In the lid of a steam steriliser, chamber pressure lifts a small diaphragm and a pin that locks the closing wheel. This is the housing for that diaphragm.

Depths are from the top of the lid's boss:
- Boss: 316L, with a 34 mm through hole; its underside slopes, so it is 10 to 23 thick round the hole. The housing must be joined to it steam-tight, with its mouth flush with the top.
- Nothing may hang deeper than 48, the level of the chamber's rim.
- Diaphragm: bead 26 outside, 21 inside, 2 thick, to be squeezed by 0.4. Its cup, 17.2 across, hangs 8 below the bead and needs a rest when there is no pressure, with steam free to reach it from below.
- Cap: M28 × 1.5, threaded to depth 8; its 26.2 mm sleeve presses on the bead at depth 29.4.
- Saturated steam at 134 °C and 2.1 bar gauge, tested at three times that.
- 600 a year.

Everything here is a step in one bore, so the body is turned from bar. It is 316L like the boss, so it can be welded in from the steam side, leaving no crevice there. Outside it is 33.9 mm, an easy fit in the hole, and 44 long, which keeps it 4 mm above the rim's level.

The cap's sleeve ends at 29.4, so I put the bead's seat at 31. That leaves 1.6 mm for a 2 mm bead. Above the seat the bore is 26.5, the thread's core size, so the tap runs out freely below the 9 mm of thread.

Below the seat, a 21 mm bore gives the cup room. A 5 mm floor with a 15 mm opening carries the cup on a rim about 1 mm wide and lets steam in beneath. The thinnest wall, at the thread, is 2.95 mm; it lies within the boss, above the weld, so steam does not press on it. Below the boss steam presses on the outside, where the wall above the seat is 3.7 mm; at the 6.3 bar test that makes a hoop stress of about 3 MPa, which is little for 316L.

CAD program (CadQuery, mm):

```python
"""Lock body. Heights run up from its lower end, z = 0; the top of the boss is at z = 44."""

import cadquery as cq

LOCK_D = 34
LOCK_H = 44
LOCK_R = 10.5
LOCK_FLOOR = 5
LOCK_SEAT = 13
LOCK_BODY = [(LOCK_D / 2 - 1, 0), (LOCK_D / 2 - 0.05, 1), (LOCK_D / 2 - 0.05, LOCK_H)]
LOCK_BORE = [(14, LOCK_H), (14, LOCK_H - 9), (13.25, LOCK_H - 9), (13.25, LOCK_SEAT), (LOCK_R, LOCK_SEAT), (LOCK_R, LOCK_FLOOR), (7.5, LOCK_FLOOR), (7.5, 0)]  # mouth M28 x 1.5; open to the chamber below
profile = LOCK_BODY + LOCK_BORE

result = (
    cq.Workplane("XZ")
    .polyline(profile)
    .close()
    .revolve(360, (0, 0, 0), (0, 1, 0))
)
```
